- Job: the lower cross member at the front and at the rear of a welded cabinet frame. It takes the push of a levelling foot.
- Ends: it meets two upright posts of 40 mm square tube, 580 mm apart. A caster's plate is welded under the last 58 mm at each end.
- Datum: middle of the rail's underside. An M10 nut is welded there, and the foot's screw runs vertically through it. With the foot raised, the screw's end stands 48 mm above the datum.
- Top: a strip that holds a cover is welded on, 40 mm above the datum.
- Load: the cabinet weighs 225 kg. With both feet wound down and two thirds of the weight on one, 1.5 kN pushes up at the middle.
- Environment: indoor laboratory, wiped with solvents.
- Number: 40 a year.

The rail is a 580 mm beam pushed up at its middle, and it must let a screw through. I saw it from 304 square tube, 40 x 40 x 3 mm, which matches the posts, welds to them directly and needs no paint.

The raised screw ends 48 mm above the underside, higher than the 40 mm tube. One 11 mm hole therefore goes through both walls, which leaves the M10 screw free. The same hole lets hot gas out while the ends are welded shut.

The hole is also at the most stressed place. Taken as simply supported, the moment is 1,500 N x 580 mm / 4 = 218 N m. With both holes taken off, the section modulus is about 3,700 mm³, so the stress is about 58 MPa. The steel yields above 200 MPa. The tube is sawn square and drilled once, before welding.

CAD program (FreeCAD, mm):

```python
"""Foot rail. The origin is the middle of the tube, 20 mm above the brief's datum."""

import FreeCAD as App
import Part
from FreeCAD import Vector

CLEAR = {3: 3.4, 4: 4.5, 5: 5.5, 6: 6.6, 8: 9, 10: 11, 12: 13.5}
FOOTPRINT = 660
TUBE, TUBE_WALL, TUBE_R = 40, 3, 4
INNER = FOOTPRINT / 2 - TUBE


def rounded_bar(size, radius, length):
    """A square bar along x, centred on the origin, with rounded long edges."""
    bar = Part.makeBox(length, size, size, Vector(-length / 2, -size / 2, -size / 2))
    long_edges = [e for e in bar.Edges if abs(e.Length - length) < 1e-6]
    return bar.makeFillet(radius, long_edges)


def square_tube(length):
    outside = rounded_bar(TUBE, TUBE_R, length)
    inside = rounded_bar(TUBE - 2 * TUBE_WALL, TUBE_R - TUBE_WALL, length)
    return outside.cut(inside)


d = CLEAR[10]

rail = square_tube(2 * INNER)
rail = rail.cut(Part.makeCylinder(d / 2, TUBE, Vector(0, 0, -TUBE / 2)))

result = rail
Part.show(result)
```
